Design the inner half of a toy robot's greased wheel gearbox, which also holds the motor. From the output axis at the joint face (x level, y up, z towards the wheel), the case is 34 x 35 mm about (5, 5.5) with 1 mm walls and screws at (-8.8, -8.8), (-8.8, 19.8) and (18.8, 19.8); the motor, 20 mm across and 15 over its upright flats, has its face at z = -1.4 on (13.2, 0), with a 6 mm boss and a 5.3 mm pinion in front. Gears start at z = 0.5 on (11.33, 8.80), 3.7 on (1.17, 11.44) and 0.8 on the 3 mm output axle, the first two on 2 mm pins that start at z = -1.3 and 0.5, while a chassis post offers a 2.2 mm screw from above at x = -6.5, y = -5, z = -7.4; torque is 0.04 N m at the axle, and 200,000 are made a year.

Motor, pins and axle must keep their distances, so one ABS moulding locates all of them.

The plate is 1.4 mm thick, which puts the motor's face where it belongs. An 11 mm sleeve guides the can in by its flats, so the can cannot turn. Only the last 2.8 mm is straight and tight, by 0.06 mm, which keeps the pressing force low. A 6.2 mm hole passes boss and pinion.

The axle's bore is 3.2 mm wide and 5 mm long, thanks to a boss on each side of the plate. Raised seats stand 0.2 mm clear of each gear. The first pin's hole runs right through, and the motor's face closes it.

Four keys, 1.2 mm high, centre the lid inside the case walls with 0.1 mm of play. The foot for the chassis screw is 1.5 mm thick and has an open slot.

CAD program (CadQuery, mm):

```python
"""Gearbox lid. Z starts at the motor's face, so the brief's joint face is at z = 1.4 here; x and y are the brief's."""

from math import acos, atan2, cos, degrees, dist, radians, sin, sqrt, tan
import cadquery as cq

SLIM = 0.6
THIN = 1.1
ROOT_R = 0.4
CLEAR = 2.4
SEAT = 1.5
LEAD_IN = 0.3
PIN_SEAT = 2.05
AXLE_FREE = 3.2
MODULE = 0.5
STAGES = [(8, 28), (10, 32), (10, 36)]
MOTOR_AT, FIRST_GEAR_ANGLE = (13.2, 0), 102
LID_X = 20.3
CASE_X = 21.7
BEARING_D = 6
BEARING_L = 3
BOX_SIZE, BOX_MIDDLE, BOX_R, BOX_WALL = (34, 35), (5, 5.5), 3.5, 1
BOX_SCREWS = [(-8.8, -8.8), (-8.8, 19.8), (18.8, 19.8)]
FIRST_X = 22.2
SECOND_X = 25.4
OUTPUT_X = 22.5
GEAR_PIN_X = (20.4, 22.2)
END_PLAY = 0.2
SPACER = 4
FOOT_AT, FOOT_W, FOOT_OUT = (-6.5, -5), 8, 6
CAN_D = 20
CAN_FLATS = 15
SLEEVE_L = 11
SLEEVE_LAND = 2.8


def polar(radius, angle, centre=(0, 0)):
    return centre[0] + radius * cos(radians(angle)), centre[1] + radius * sin(radians(angle))


def bearing(start, end):
    return degrees(atan2(end[1] - start[1], end[0] - start[0]))


CENTRES = [MODULE * (small + large) / 2 for small, large in STAGES]  # the bearings' play opens each mesh by 0.1 to 0.2
FIRST_AT = polar(CENTRES[0], FIRST_GEAR_ANGLE, MOTOR_AT)
SPAN = dist(FIRST_AT, (0, 0))
SECOND_AT = polar(CENTRES[2], bearing((0, 0), FIRST_AT) + degrees(acos((SPAN**2 + CENTRES[2] ** 2 - CENTRES[1] ** 2) / (2 * SPAN * CENTRES[2]))))


def oblong(x0, x1, y0, y1):
    return [(x0, y0), (x1, y0), (x1, y1), (x0, y1)]


def bore(at, d, depth):
    """A straight hole with a lead-in."""
    r = d / 2
    return (
        cq.Workplane("XZ", origin=at)
        .polyline([(0, 0), (r + LEAD_IN, 0), (r, -LEAD_IN), (r, -depth), (0, -depth)])
        .close()
        .revolve(360, (0, 0, 0), (0, 1, 0))
    )


def box_plate(depth, wall=0):
    return (
        cq.Workplane("XY", origin=(*BOX_MIDDLE, 0))
        .rect(BOX_SIZE[0] - 2 * wall, BOX_SIZE[1] - 2 * wall)
        .extrude(depth)
        .edges("|Z")
        .fillet(BOX_R - wall)
    )


def can_outline(grown, z):
    """The section of a size 130 motor, flats upright."""
    r, w = CAN_D / 2 + grown, CAN_FLATS / 2 + grown
    h = sqrt(r**2 - w**2)
    return (
        cq.Workplane("XY", origin=(0, 0, z))
        .moveTo(w, -h)
        .lineTo(w, h)
        .threePointArc((0, r), (-w, h))
        .lineTo(-w, -h)
        .threePointArc((0, -r), (w, -h))
        .close()
    )


def can(depth, grown, taper, z=0):
    """The motor's section from z backwards, narrowing by the taper."""
    start = can_outline(grown, z).val()
    end = can_outline(grown - depth * tan(radians(taper)), z - depth).val()
    return cq.Workplane(obj=cq.Solid.makeLoft([start, end], True))


plate = CASE_X - LID_X
(x, y), lean, thrust = FOOT_AT, FOOT_OUT * tan(radians(SLIM)), OUTPUT_X - END_PLAY - LID_X
land = can_outline(-0.03, 0).extrude(-SLEEVE_LAND).faces(">Z").edges().fillet(ROOT_R)

# The motor's sleeve, the axle's bearing and the foot stand on the plate, which is trimmed to its outline once their roots are round
foot_l = FOOT_OUT + 3
narrow = 2 * foot_l * tan(radians(SLIM))
foot = (
    cq.Workplane("XY", origin=(x, y + SEAT / 2, 0))
    .rect(FOOT_W, SEAT + 2 * lean)
    .workplane(offset=-foot_l)
    .rect(FOOT_W - narrow, SEAT + 2 * lean - narrow)
    .loft(ruled=True)
)
part = (
    box_plate(plate, -1)
    .union(can(SLEEVE_L, THIN + 0.05, SLIM).translate((*MOTOR_AT, 0)))
    .union(cq.Workplane("XY").circle((BEARING_D - 0.2) / 2).extrude(-BEARING_L))
    .union(foot)
)
roots = cq.selectors.BoxSelector((-12.5, -12.5, -0.1), (22.5, 23.5, 0.1), boundingbox=True)
part = part.edges(roots).fillet(ROOT_R)
part = part.intersect(box_plate(plate + SLEEVE_L).translate((0, 0, -SLEEVE_L)))

# The sleeve guides the motor in, and grips it on a short straight land
part = (
    part.cut(land.translate((*MOTOR_AT, 0)))
    .cut(can(SLEEVE_L - SLEEVE_LAND, 0.02, -SLIM, -SLEEVE_LAND).translate((*MOTOR_AT, 0)))
    .cut(cq.Workplane("XY", origin=(*MOTOR_AT, 0)).circle(3.1).extrude(5, both=True))
)

# Four keys locate it in the case
left, top = BOX_MIDDLE[0] - BOX_SIZE[0] / 2 + BOX_WALL + 0.1, BOX_MIDDLE[1] + BOX_SIZE[1] / 2 - BOX_WALL - 0.1
right, bottom = 2 * BOX_MIDDLE[0] - left, 2 * BOX_MIDDLE[1] - top
for corner in (oblong(left, left + 1.1, 2, 12), oblong(right - 1.1, right, -7, 3), oblong(8, 14, top - 1.1, top), oblong(0, 10, bottom, bottom + 1.1)):
    part = part.union(cq.Workplane("XY", origin=(0, 0, plate)).polyline(corner).close().extrude(1.2, taper=5))

# The gears' pins lie captive between case and lid; the motor's face shuts the first one's hole
for at, start, pin in zip((FIRST_AT, SECOND_AT), (FIRST_X, SECOND_X), GEAR_PIN_X):
    z = start - END_PLAY - LID_X
    root_r = (SPACER + 0.2) / 2 + (z - plate) * tan(radians(SLIM))
    part = part.union(cq.Workplane("XY", origin=(*at, plate)).circle(root_r).extrude(z - plate, taper=SLIM))
    part = part.cut(bore((*at, z), PIN_SEAT, z - (pin - LID_X) + 0.1))
part = part.union(cq.Workplane("XY").circle((BEARING_D - 0.2) / 2).extrude(thrust))
part = part.cut(bore((0, 0, thrust), AXLE_FREE, 10))
part = part.cut(cq.Workplane("XY").pushPoints(BOX_SCREWS).circle(CLEAR / 2).extrude(5, both=True))

# The foot is slotted for its screw
slot = (
    cq.Workplane("XZ", origin=(x, y - 0.5, 0))
    .moveTo(-CLEAR / 2, -FOOT_OUT)
    .threePointArc((0, -FOOT_OUT + CLEAR / 2), (CLEAR / 2, -FOOT_OUT))
    .lineTo(CLEAR / 2 + 0.1, -FOOT_OUT - 4)
    .lineTo(-CLEAR / 2 - 0.1, -FOOT_OUT - 4)
    .close()
    .extrude(-(SEAT + 1))
)
part = part.cut(slot)

result = part
```
